A stepper motor stands on a plate and drives a pinion that hangs below it. The tooth force would overload the motor's shaft, so a ball bearing has to support the pinion near its teeth. Design the piece that holds this bearing in line with the motor.

Heights are from the plate's underside, on the motor's axis.
- Plate 8 mm thick, with a 22.02 mm through bore. The motor's pilot fills the bore from +6 up.
- Bearing 6800 (10 x 19 x 5 mm), from -15 to -10. It is put in from above, before the motor.
- Pinion: teeth 14 mm across, from -30 to -20; hub 10.8 mm at most, entered from below. An M3 set screw at -6 is tightened from the rear.
- A toothed rack passes with its top at -20; a plate stands 15 mm from the axis.
- On the rear side a sheet housing passes as well, its top at -17 and its front face 8.4 mm from the axis.
- Tooth force 59 N, reversing, at -25.
- Annual need: 200.

Everything depends on the bearing running true with the motor, so the spigot and the bearing's seat are turned in one chucking, from 6061. The motor's own bore locates the sleeve: a 22.05 mm spigot is pressed into 22.02, and a 24 mm shoulder stops against the plate. The spigot is 5.5 mm long and ends 0.5 mm short of the motor's pilot.

The bearing drops in through a 19.3 mm bore and is pressed into its 18.99 mm seat for only the last 5 mm. A lip of 17 mm bore and 1 mm thickness carries it from below and lets the pinion's hub through. The sleeve ends at -16, 4 mm above the rack but only 1 mm above the housing, which its rear edge overhangs by 3.6 mm. So the lip can't grow downward.

A 4 mm hole in the side, level with the set screw, passes the screw and its key. It is drilled in a jig after turning. The wall round the bearing is 2.5 mm.

The part in CadQuery (millimetres):

```python
"""Bearing sleeve. Pressed into the bore that locates the X motor, it holds the pinion's bearing in line with the shaft. A key reaches the set screw through its side.

The part's z = 0 is its lower end, 16 below the plate's underside, and -X is the rear. Heights such as TOP_Z are the machine's, in which that underside is at 267."""

import cadquery as cq

LEAD_IN = 0.4
MOTOR_PILOT = 22
PILOT_FIT = MOTOR_PILOT + 0.02
MAIN_Z = (24, 231)
STRIP_Z = (MAIN_Z[1], MAIN_Z[1] + 5)
PINION_Z = STRIP_Z[1] + 1
SET_SCREW_Z = 24
BEARING = (10, 19, 5)
BEARING_Z = 252
BEARING_SEAT = 18.99
SLEEVE_Z, SLEEVE_D, SLEEVE_SPIGOT, SLEEVE_LIP, SLEEVE_BORE, KEY_HOLE = (251, 272.5), 24, PILOT_FIT + 0.03, 17, 19.3, 4
TOP_Z = (267, 275)


def turned(profile):
    """An outline of (diameter, z), revolved about z."""
    return cq.Workplane("XZ").polyline([(d / 2, z) for d, z in profile]).close().revolve(360, (0, 0, 0), (0, 1, 0))


SLEEVE_L, SLEEVE_SHOULDER, SLEEVE_FLOOR = (z - SLEEVE_Z[0] for z in (SLEEVE_Z[1], TOP_Z[0], BEARING_Z))
SLEEVE_KEY_Z = PINION_Z + SET_SCREW_Z - SLEEVE_Z[0]
SLEEVE_INSIDE = [(SLEEVE_BORE + 2 * LEAD_IN, SLEEVE_L), (SLEEVE_BORE, SLEEVE_L - LEAD_IN), (SLEEVE_BORE, SLEEVE_FLOOR + BEARING[2] + 0.5),
                 (BEARING_SEAT, SLEEVE_FLOOR + BEARING[2]), (BEARING_SEAT, SLEEVE_FLOOR), (SLEEVE_LIP, SLEEVE_FLOOR), (SLEEVE_LIP, 0)]

sleeve = turned([*SLEEVE_INSIDE, (SLEEVE_D, 0), (SLEEVE_D, SLEEVE_SHOULDER), (SLEEVE_SPIGOT, SLEEVE_SHOULDER), (SLEEVE_SPIGOT, SLEEVE_L - 1), (SLEEVE_SPIGOT - 0.6, SLEEVE_L)])
key_hole = cq.Workplane("YZ", origin=(0, 0, SLEEVE_KEY_Z)).circle(KEY_HOLE / 2).extrude(-SLEEVE_D)

result = sleeve.cut(key_hole)
```
